At each end of a warehouse robot a bundle of signal and supply cables, up to 6 mm thick each, has to pass between a turning shaft and a lifting deck without touching either. The frame's end wall has an opening for them 120 mm wide, from 240 to 275 mm above the floor, and above it two M4 threads, 70 mm apart about the opening's middle and 287 mm up. The shaft, 25 mm thick, lies 228 mm up and 133 mm inside that wall. The lowered deck's edge comes down to 286 mm, 20 mm inside the wall. The part that guides the cables is needed 400 times a year.

In height there are 45 mm between the shaft's top, at 240.5 mm, and the deck's edge at 286. Cables that are merely tied to each other would sag or spring into one of the two. So I give them a roof to hang from: 2 mm 5052 with its upper face at 274 mm, 12 mm below the deck's edge.

It starts 165 mm inside the wall, so the bundle is already held before it crosses the shaft. Fifteen slots of 8 x 3 mm take cable ties in five rows. Sides 18 mm deep stiffen the roof and keep the bundle from wandering out.

At the wall a flange turns up, 94 mm wide, with two holes for M4. Everything comes from one laser-cut blank with three bends, and is tumbled so that no edge chafes a cable.

The model, in CadQuery:

```python
"""Cable guard. Holds the cables over the lift shaft and 14 mm under the lowered deck's edge; ties go through its slots.

Drawn in its place at the robot's front end: z = 0 is the floor and x = 0 the robot's middle.
The wall's inner face lies at x = 355, and the middle of its opening at y = -30.
"""

import cadquery as cq

PLATE = 5
BULKHEAD_X = 360
ROOF_X, ROOF_Y, ROOF_W, ROOF_Z, ROOF_T = 190, -30, 114, 272, 2
ROOF_SCREWS = [(ROOF_Y + y, ROOF_Z + 15) for y in (-35, 35)]
CLEAR = {3: 3.4, 4: 4.5, 5: 5.5, 6: 6.6, 8: 9, 10: 11}


def channel(length, width, height, radius):
    """A block under the roof's line, from its lower edge up, with rounded upper edges."""
    return (
        cq.Workplane("XY", origin=(ROOF_X, ROOF_Y, top - 18))
        .box(length, width, height, centered=(False, True, False))
        .edges("|X and >Z")
        .fillet(radius)
    )


t, wall, top = ROOF_T, BULKHEAD_X - PLATE, ROOF_Z + ROOF_T
end = wall - 3 * t
flange_top = ROOF_SCREWS[0][1] + 7

# Roof with its two sides folded down
roof = channel(end - ROOF_X, ROOF_W, 18, 2 * t).cut(
    channel(end - ROOF_X, ROOF_W - 2 * t, 18 - t, t)
)

# Flange folded up against the wall
flange = (
    cq.Workplane("XZ", origin=(0, ROOF_Y, 0))
    .moveTo(end, ROOF_Z)
    .lineTo(wall - 2 * t, ROOF_Z)
    .tangentArcPoint((wall, ROOF_Z + 2 * t), relative=False)
    .lineTo(wall, flange_top)
    .lineTo(wall - t, flange_top)
    .lineTo(wall - t, top + t)
    .tangentArcPoint((wall - 2 * t, top), relative=False)
    .lineTo(end, top)
    .close()
    .extrude(ROOF_W / 2 - 10, both=True)
)

# Slots for the cable ties
slots = (
    cq.Workplane("XY", origin=((ROOF_X + end) / 2 - 10, ROOF_Y, ROOF_Z))
    .rarray(55, 24, 3, 5)
    .slot2D(8, 3)
    .extrude(t)
)

# Screw holes in the flange
screws = (
    cq.Workplane("YZ", origin=(wall, 0, 0))
    .pushPoints(ROOF_SCREWS)
    .circle(CLEAR[4] / 2)
    .extrude(-t)
)

result = roof.union(flange).cut(slots).cut(screws)
```
